Each of a quadcopter's four motors has its own speed controller, stuck to the flat underside of the frame. This part does the sticking.

- The speed controller is a soft sleeved unit, 20 long and 11 wide, 2.2 g. Its long edges are rounded at 1.8 mm radius and its ends at 0.9 mm, so the flat face is 18.2 × 7.4 mm.
- The face stands 0.5 mm off the frame.
- The joint should take a crash of 100 g, which is 2.2 N on the unit, and damp vibration.
- A broken unit must come off by hand.
- Four per craft, 20 a year.

Only the flat of the sleeve can stick, so the strip is 16 × 7 mm: 0.2 mm inside the flat at each side and about 1 mm at each end. Wider tape would hang over the rounded edges and catch dirt.

That gives about 109 mm² of glue. At 2.2 N the pull is 0.02 MPa, little for double-sided foam tape, and the unit can still be peeled off. Screws would need lugs that the sleeve doesn't have.

Foam 0.5 mm thick sets the gap and takes up small unevenness in the frame. The corners are rounded at 2 mm, so they don't lift first. The strips are cut by laser from tape, which needs no tool for 20 a year.

The model, in build123d:

```python
"""Tape strip."""

from build123d import *

TAPE_T = 0.5
TAPE_R = 2
STRIP_W = 7
STRIP_L = 16
length = STRIP_L
width = STRIP_W

with BuildPart() as pad:
    with BuildSketch():
        RectangleRounded(length, width, TAPE_R)
    extrude(amount=TAPE_T)

result = pad.part
```
